A bench shaker is closed underneath by this part, which comes off whenever the drive belt is changed. Positions are x, y in mm from the platform's centre, y to the rear.
- It fits inside the housing: 267.6 wide, rear wall at y 83.3, front wall an arc of radius 275 with its tip at y -154.8, front corners of radius 18.
- A 183 wide opening in the rear wall is closed by a panel at y 87.2.
- Legs tapped M4 stand above it, and 20 mm rubber feet below, at (±108, -98) and (±108, 66).
- The 6.5 kg instrument may rock on two feet: 32 N each.
- The control board is cooled by air alone. Air can rise to it within x ±94, ahead of y -68.
- A screwdriver must reach the display's trimmer on the control board. The board slopes at 31° and ends at y -88, so the driver leans forward, and passes this plate at (-81, -83).
- No more than six screws to remove.
- Make 2,000 a year.

Belt changes decide how this plate is held. It is flat 2 mm DC01 steel, laser cut and zinc plated, with four 4.5 mm holes on the legs' centres. The screws that hold the feet also hold the plate, so four screws open the underside. Each foot bears on the plate directly under a leg, so the instrument's weight passes straight through and does not bend the sheet.

The outline follows the housing, 266 mm wide, with about 0.8 mm of clearance at the walls. At the back a 180 mm wide tongue runs into the rear opening and stops 0.5 mm short of the panel.

Nine slots of 44 x 4 mm at 10 mm pitch give about 1,550 mm² for air. They lie between y -114 and -70, under the area where air can rise to the board. An 8 mm hole lets a screwdriver reach the trimmer. Leaning 31°, square to the board, a shaft of up to 5.8 mm passes.

CAD program (build123d, mm):

```python
"""Bottom plate."""

from build123d import *

def both(*points): return [(side * x, *rest) for x, *rest in points for side in (-1, 1)]


M4_CLEAR = 4.5
SHEET = 2
WIDTH, REAR, NOSE, BOW_Y = 274, 86.5, -158, -122
CORNER_R = 21
WALL = 3
BAY_W = 180
FEET = both((108, -98), (108, 66))
VENTS, VENT_PITCH, VENT_L, VENT_W, VENT_Y = 9, 10, 44, 4, -92
TRIMMER_HOLE_AT = (-81, -83)  # for setting the display's contrast
REAR_Y = REAR + 0.7


def housing_plan(inset):
    with BuildSketch() as plan:
        with BuildLine():
            ThreePointArc((-WIDTH / 2, BOW_Y), (0, NOSE), (WIDTH / 2, BOW_Y))
            Polyline((WIDTH / 2, BOW_Y), (WIDTH / 2, REAR), (-WIDTH / 2, REAR), (-WIDTH / 2, BOW_Y))
        make_face()
        fillet(plan.vertices().group_by(Axis.Y)[0], CORNER_R)
        if inset:
            offset(amount=-inset)
    return plan.sketch


with BuildPart() as plate:
    with BuildSketch() as flat:
        add(housing_plan(WALL + 1))
        with Locations((0, REAR_Y - 0.5)):
            Rectangle(BAY_W, 10, align=(Align.CENTER, Align.MAX))
        fillet(flat.vertices().filter_by(lambda v: v.Y > 0), 1.5)
        with Locations(*FEET):
            Circle(M4_CLEAR / 2, mode=Mode.SUBTRACT)
        with Locations((0, VENT_Y)), GridLocations(VENT_PITCH, 0, VENTS, 1):
            SlotOverall(VENT_L, VENT_W, rotation=90, mode=Mode.SUBTRACT)
        with Locations(TRIMMER_HOLE_AT):
            Circle(4, mode=Mode.SUBTRACT)
    extrude(amount=SHEET)

result = plate.part
```
